Inside an RF generator, the 60 MHz power stages must be screened from the control electronics mounted above them.

Datum: cold plate's top face, on its centre line, 40.5 mm behind its front edge; (x, y) in mm, z up.

- The stages fill x -166 to 50, y 6 to 342, up to z 32.8.
- The plate has M3 threads at x -179 and 65, y 13 to 333 every 80, and at x -118, -59, 0, y -5 and 350.5.
- Control board, underside at z 58: M3 at x -160, -108, -56, -4 on y 26, and x -160, -82, -4 on y 85.
- A 340 g supply stands at (5, 266): M3 on 77 x 105.
- Leads come up at (28, 24), (28, 52), (-152, 122), (-34, 122).
- A screwdriver reaches trimmers at (-88, 116) and (30, 116).
- Fan air must pass from rear to front over the stages.
- 400 are needed each year.

The screen also has to be a shelf and an air duct. I fold it as a low box with feet from 1.5 mm 5052-H32, punched on a turret. It stays bare so that the feet make contact with the plate.

- The top is 41.5 mm above the plate. That leaves 7.2 mm over the tallest part below and 16.5 mm under the control board.
- Each end has 216 holes of 4 mm, 27 cm², for the air.
- The four corners stay open for bending. Each gap is about 3.5 mm wide and 40 mm high, tiny against the 5 m wavelength at 60 MHz, so welding them would gain little.
- Sixteen screws hold the feet. Their holes are 3.8 mm, because bent feet on four sides won't meet every thread exactly.
- Seven 4.2 mm holes take pressed-in standoffs for the board. Four 20 mm holes take grommets for the leads, and two of 6 mm let the screwdriver through.

The part in CadQuery (millimetres):

```python
"""Shield deck. Here z = 0 lies 68 mm below the cold plate's top face; x and y are the brief's."""

import cadquery as cq

CLEAR = {3: 3.4, 4: 4.5, 5: 5.5, 6: 6.6}
CLINCH = {3: (4.2, 6.3, 1.5), 4: (5.4, 7.9, 2), 5: (6.4, 8.7, 2)}  # shank, body, height


def grid(xs, ys, z=0):
    return [(x, y, z) for x in xs for y in ys]


def moved(points, *origins, lift=0):
    return [(x + a, y + b, z + c + lift) for a, b, c in origins for x, y, z in points]


T = 1.5
VENT_D = 4
VENT_PITCH = (5.7, 4.7)
PLATE_Z = 58
PLATE_T = 20
TOP = PLATE_Z + PLATE_T / 2
WATER_X = 147.5
PASSES = 6
TUBE_R = WATER_X / (PASSES - 1)
AMP_X = (-4 * TUBE_R, 0)
AMP_Y = 152
AMP_PLUG = (-34, -30, 0)
AMP_TRIM = (30, -36, 0)
FET_Y = -30
CUTOUT_AT = (sum(AMP_X) / 2, AMP_Y + FET_Y, TOP)
DECK_X, DECK_Y, DECK_Z, DECK_FOOT, DECK_VENTS = (-172, 58), (2, 343.5), 109.5, 11.5, (36, 6)
DECK_HOLES = grid((DECK_X[0] - 7, DECK_X[1] + 7), range(13, 334, 80), TOP) + grid((AMP_X[0], CUTOUT_AT[0], AMP_X[1]), (DECK_Y[0] - 7, DECK_Y[1] + 7), TOP)
STANDOFF, GROMMET_D = 18, 20
CONTROL_AT = (-90, 53, DECK_Z - T + STANDOFF)
CONTROL_HOLES = grid((-70, -18, 34, 86), [-27]) + grid((-70, 8, 86), [32])
AUX_AT = (5, 266, DECK_Z)
AUX_HOLES = grid((-38.5, 38.5), (-52.5, 52.5))
GROMMETS = grid([28], (24, 52), DECK_Z) + [(x + AMP_PLUG[0], AMP_Y + AMP_PLUG[1], DECK_Z) for x in AMP_X]


def holes(points, d, depth):
    """Cutters that rise from their points, or sink from them if the depth is negative."""
    return cq.Workplane("XY").pushPoints(points).circle(d / 2).extrude(depth)


def folded(sketch, a, b, foot, top, width, t=T):
    """A strip bent to a hat between a and b, half its width to each side of the plane."""
    h = t / 2
    over = [(a - DECK_FOOT, foot + h), (a - h, foot + h), (a - h, top + h), (b + h, top + h), (b + h, foot + h), (b + DECK_FOOT, foot + h)]
    under = [(a - DECK_FOOT, foot - h), (a + h, foot - h), (a + h, top - h), (b - h, top - h), (b - h, foot - h), (b + DECK_FOOT, foot - h)]
    strip = sketch.workplane(offset=-width / 2).polyline(over + under[::-1]).close().extrude(width)
    outside = [over[2], over[3], under[1], under[4]]
    inside = [over[1], over[4], under[2], under[3]]
    for radius, corners in ((2 * t, outside), (t, inside)):
        middles = [sketch.plane.toWorldCoords(c) for c in corners]
        strip = strip.edges().filter(lambda e: any((e.Center() - m).Length < 0.01 for m in middles)).fillet(radius)
    return strip


def vents(middle, count, way):
    """Cutters for a field of staggered holes in a panel whose near face holds its middle."""
    (across, high), (dx, dz) = count, VENT_PITCH
    points = [(dx * (i + j % 2 / 2 - across / 2 + 0.25), dz * (high / 2 - j - 0.5)) for j in range(high) for i in range(across)]
    plane = cq.Plane(origin=middle, xDir=(way, 0, 0), normal=(0, way, 0))
    return cq.Workplane(plane).pushPoints(points).circle(VENT_D / 2).extrude(T)


foot, top, middle = TOP + T / 2, DECK_Z - T / 2, (sum(DECK_X) / 2, sum(DECK_Y) / 2)
along_x = folded(cq.Workplane("XZ", origin=(0, middle[1], 0)), *DECK_X, foot, top, DECK_Y[1] - DECK_Y[0] - 3 * T - 2)
along_y = folded(cq.Workplane("YZ", origin=(middle[0], 0, 0)), *DECK_Y, foot, top, DECK_X[1] - DECK_X[0] - 3 * T - 2)
deck = along_x.union(along_y)

for y, way in ((DECK_Y[0] - T / 2, 1), (DECK_Y[1] + T / 2, -1)):
    deck = deck.cut(vents((middle[0], y, (foot + top) / 2), DECK_VENTS, way))

deck = (
    deck.cut(holes(DECK_HOLES, CLEAR[3] + 0.4, T))
    .cut(holes(moved(AUX_HOLES, AUX_AT), CLEAR[3], -T))
    .cut(holes(moved(CONTROL_HOLES, CONTROL_AT, lift=-STANDOFF), CLINCH[3][0], T))
    .cut(holes(GROMMETS, GROMMET_D, -T))
    .cut(holes(moved([AMP_TRIM], *grid(AMP_X, [AMP_Y], DECK_Z)), 6, -T))  # to set the bias
)

result = deck
```
